We need the end contact for a three-cell AA battery box in a toy: two in each toy, 400,000 a year. One meets a cell's positive pip. The other carries a soldered coil spring, 4.1 mm inside, for a negative end. Current is up to 2 A, and the spring presses with 4.7 N.

Datum: the corner of end wall and box floor. The contact slides in from the open side, between two ribs 13.6 mm apart. Their lips stand out by 1.4 mm, leave a 1 mm gap at the wall, and end 2.15 mm from it. A cell's flat end stops on the lips and must not touch the contact; a pip reaches 1.2 mm further. The cell's axis is 7.4 mm above the floor. The closed door's lugs and keys lie over the contacts, 13.8 mm above the floor.

A lead is soldered on behind the floor, through an opening 3.6 mm wide that reaches 4 mm from the wall. A steel rod of 3 mm crosses there, its axis 4.8 mm behind the floor and 1.3 mm outside the wall's face. Stay clear of it.

Brass strip of 0.3 mm carries the current, stamps well at 400,000 a year and, nickel plated, takes solder.

- The plate is 13.3 mm wide and has 0.3 mm of play between the ribs. It is 13.6 mm high and so ends 0.2 mm below the door's lugs and keys.
- One dimple serves both uses. Its top stands 1.4 mm off the wall: a pip reaches to 0.95 mm and so touches it, while a flat end stops at 2.15 mm and doesn't. Its 4 mm foot centres the spring.
- A barb at each edge is bent up by 16°. It stands about 1.4 mm high in a 1 mm gap, so it presses on the lip. It points to the open side: the plate slides in, and the barb bites when it is pulled.
- A straight solder tab, 5.5 mm long, would touch the rod. Bent by 45°, it clears the rod by about 2 mm and still passes the 4 mm opening. A hole of 1.2 mm takes the lead.

The model, in CadQuery:

```python
"""Terminal contact."""

import math
import cadquery as cq

CELL_PITCH = 14.8
BAY_FLOOR = 16.8
CELL_Y = BAY_FLOOR + CELL_PITCH / 2
STRIP, CONTACT_W, CONTACT_H, DIMPLE = 0.3, 13.3, 13.6, (1.8, 1.1)  # dimple: across its top, high
BARB, BARB_ROOT, BARB_GAP, BARB_ANGLE, BARB_BEND_R = (1.3, 4), 3, 0.6, 16, 0.6
SOLDER_TAB, SOLDER_HOLE, TAB_ROOT, TAB_ANGLE = (3, 5.5), 1.2, 0.5, 45  # the tab is bent away from the link rod


def step(at, distance, angle):
    return at[0] + distance * math.cos(math.radians(angle)), at[1] + distance * math.sin(math.radians(angle))


def oblong(u0, u1, v0, v1):
    return cq.Workplane("XY").moveTo((u0 + u1) / 2, (v0 + v1) / 2).rect(abs(u1 - u0), abs(v1 - v0)).extrude(STRIP)


def dimples(cells):
    return [((k - (cells - 1) / 2) * CELL_PITCH, CELL_Y - BAY_FLOOR) for k in range(cells)]


def bent_strip(x, width, root, length, angle, way=1):
    """A tongue of this flat length that leaves the plate at root, along Y or against it, and is bent up."""
    centre, straight = (root, STRIP + BARB_BEND_R), length - math.radians(angle) * (BARB_BEND_R + STRIP / 2)
    inner, outer = BARB_BEND_R, BARB_BEND_R + STRIP
    middle, bend_end = 270 + way * angle / 2, 270 + way * angle
    inner_knee, outer_knee = step(centre, inner, bend_end), step(centre, outer, bend_end)
    return (
        cq.Workplane("YZ", origin=(x, 0, 0))
        .moveTo(root, 0)
        .threePointArc(step(centre, outer, middle), outer_knee)
        .lineTo(*step(outer_knee, way * straight, way * angle))
        .lineTo(*step(inner_knee, way * straight, way * angle))
        .lineTo(*inner_knee)
        .threePointArc(step(centre, inner, middle), (root, STRIP))
        .close()
        .extrude(width / 2, both=True)
    )


def solder_hole():
    """Y and Z of the hole in the bent tab."""
    radius = BARB_BEND_R + STRIP / 2
    knee = step((-TAB_ROOT, STRIP + BARB_BEND_R), radius, 270 - TAB_ANGLE)
    return step(knee, SOLDER_TAB[1] - TAB_ROOT - SOLDER_HOLE - math.radians(TAB_ANGLE) * radius, 180 - TAB_ANGLE)


cells = 1
tab = True

half = (CONTACT_W + (cells - 1) * CELL_PITCH) / 2
top, height = DIMPLE[0] / 2, DIMPLE[1]

plate = oblong(-half, half, 0, CONTACT_H).edges("|Z").fillet(0.5)
if tab:
    plate = plate.union(oblong(-SOLDER_TAB[0] / 2, SOLDER_TAB[0] / 2, -TAB_ROOT, 1))
for s in (-1, 1):
    plate = plate.cut(oblong(s * (half - BARB[0] - BARB_GAP), s * half, BARB_ROOT - 0.5, BARB_ROOT + BARB[1] + BARB_GAP))
    plate = plate.union(oblong(s * (half - BARB[0]), s * half, BARB_ROOT - 1, BARB_ROOT))

for x, y in dimples(cells):
    cone = cq.Workplane(obj=cq.Solid.makeCone(top + height, top, height)).translate((x, y, 0))
    plate = plate.union(cone.translate((0, 0, STRIP))).cut(cone)

for s in (-1, 1):
    plate = plate.union(bent_strip(s * (half - BARB[0] / 2), BARB[0], BARB_ROOT, BARB[1], BARB_ANGLE))

if tab:
    plate = plate.union(bent_strip(0, SOLDER_TAB[0], -TAB_ROOT, SOLDER_TAB[1] - TAB_ROOT, TAB_ANGLE, -1))
    plate = plate.cut(
        cq.Workplane("XY")
        .cylinder(1, SOLDER_HOLE / 2)
        .rotate((0, 0, 0), (1, 0, 0), -TAB_ANGLE)
        .translate((0, *solder_hole()))
    )

result = plate
```
